On a folded-sheet crawler, pairs of these parts sit on the two slopes of a peak and shut it when an upright field of 55 mT comes on. Each is bonded to a flat trapezoid panel whose valley edge is 20 mm long and whose crest edge, 8.5 mm away, is 8.5 mm long and centred. All four edges can be folds, with slots reaching 0.3 mm into the panel, and these must stay free. Along each fold the panel is also thinned from beneath, to 0.09 mm over a band that reaches 0.75 mm into it; the band must bend, so no adhesive may touch it. The panel slopes at 42° at rest and 51° when shut; a bare panel, 0.25 mm thick like this one, then faces it across the valley at 77°. Each part must turn its panel with at least 0.72 N mm throughout, and a lengthwise field should hardly tilt the pair. It may weigh 0.25 g, must not be fitted wrong side out, and works dry and indoors. The yearly need is 120.

Torque is magnetisation times volume times field, so the film fills most of its panel. It stands back 0.5 mm from the crest and side folds, clear of the slots, and 1 mm from the valley, where the facing panel would touch only at 48°. That leaves a trapezoid 17.4 and 8.0 mm wide and 7.0 mm high. At the crest and sides its outer 0.25 mm lies over the thinned bands, so the adhesive stops short of it.

At 0.8 mm thick it holds 66.6 mm³. Silicone with 75 percent NdFeB powder keeps 200 kA/m, so 55 mT gives 0.73 N mm at a weight of 0.20 g. North points toward the crest, tilted 45° into the panel. It then stays within about 6° of level over the whole stroke, and the two films of a pair nearly cancel.

The film is engraved and cut from cured sheet, which needs no mould, and magnetised afterwards. Turned over, the symmetrical outline would still fit but the tilt would be wrong, so eight grooves, 0.3 mm deep, mark the outer face. Their pitch is not critical, and fewer would do, but each takes 0.9% of the torque: with ten, the shut panel would get 0.715 N mm, under the 0.72 it needs.

CAD program (build123d, mm):

```python
"""Back film."""

from build123d import *

PLEAT = 8.5                     # from one cross line to the next
CREST = 8.5                     # width of the back at a peak
VALLEY = 20                     # width of the back between two peaks
FLANK = 10                      # for other panels of the sheet; no effect here
FOOT = 10                       # for other panels of the sheet; no effect here
NEAR, FAR = -1, 1               # the two sides of the panel
SHOULDER = 0
HIP = 1
FILM = 0.8
FILM_MARGIN = 0.5               # keeps the dashes free; the adhesive stays off the creases' bands
VALLEY_MARGIN = 1               # the facing pleat stays clear until the valley is shut to 48 degrees; the stroke leaves 77
HIP_MARGIN = 1.5                # for films on other panels; no effect here
TOE_LIP = 0.5                   # for films on other panels; no effect here
KEY = 1.5                       # clipped corner of films on other panels; this one has none
BEAD = 0.8
BEADS = 9
GROOVE_WIDTH, GROOVE_DEPTH = 0.15, 0.3


def flat(corner):
    """Where a corner lies in the open pattern. A corner is (cross line, zigzag line, side); odd cross lines are crests."""
    line, row, side = corner
    return Vector(line * PLEAT, side * ((CREST if line % 2 else VALLEY) / 2 + (0, FLANK, FLANK + FOOT)[row]))


def back_facet(pleat):
    """The corners of a pleat's trapezoid, beginning with its valley edge."""
    valley, crest, side = (pleat - 1, pleat, FAR) if pleat % 2 else (pleat, pleat - 1, NEAR)
    return [(valley, SHOULDER, side), (valley, SHOULDER, -side), (crest, SHOULDER, -side), (crest, SHOULDER, side)]


def edges_of(polygon):
    return list(zip(polygon, polygon[1:] + polygon[:1]))


def plane_of(facet, place):
    """The plane of a facet, flat or folded: origin in its middle, x along its first edge, z out of its outer face."""
    a, b, c, d = map(place, facet)
    return Plane((a + b + c + d) / 4, b - a, (b - a).cross(c - a))


def inset(facet, place, margin):
    """A facet in its own plane, with each edge moved inward by its margin."""
    points = [plane_of(facet, place).to_local_coords(place(corner)) for corner in facet]
    ways = [(b - a).normalized() for a, b in edges_of(points)]
    margins = [margin(edge) for edge in edges_of(facet)]
    return [tuple(p + (ways[k] * margins[k - 1] - ways[k - 1] * margins[k]) / ways[k - 1].cross(ways[k]).Z)[:2] for k, p in enumerate(points)]


def film_margin(edge):
    """How far a film stands back from this edge of its facet."""
    lines, rows, _ = map(set, zip(*edge))
    if rows == {SHOULDER}:
        return VALLEY_MARGIN if lines == {0} else FILM_MARGIN
    if len(rows) == 1:
        return HIP_MARGIN if rows == {HIP} else 0
    return -TOE_LIP if lines == {0} else FILM_MARGIN


def film_outline(facet):
    return inset(facet, flat, film_margin)


def bead_middle(facet):
    across = [y for _, y in film_outline(facet)]
    return (min(across) + max(across)) / 2


facet = back_facet(1)
keyed_at = None

outline = film_outline(facet)
with BuildPart() as part:
    with BuildSketch() as blank:
        Polygon(*outline, align=None)
        if keyed_at:
            chamfer(blank.vertices().sort_by_distance(outline[facet.index(keyed_at)])[0], KEY)
    extrude(amount=FILM)
    # The lines between the beads
    with BuildSketch(Plane.XY.offset(FILM)):
        with Locations((0, bead_middle(facet))), GridLocations(0, BEAD, 1, BEADS - 1):
            Rectangle(VALLEY, GROOVE_WIDTH)
    extrude(amount=-GROOVE_DEPTH, mode=Mode.SUBTRACT)

result = part.part
```
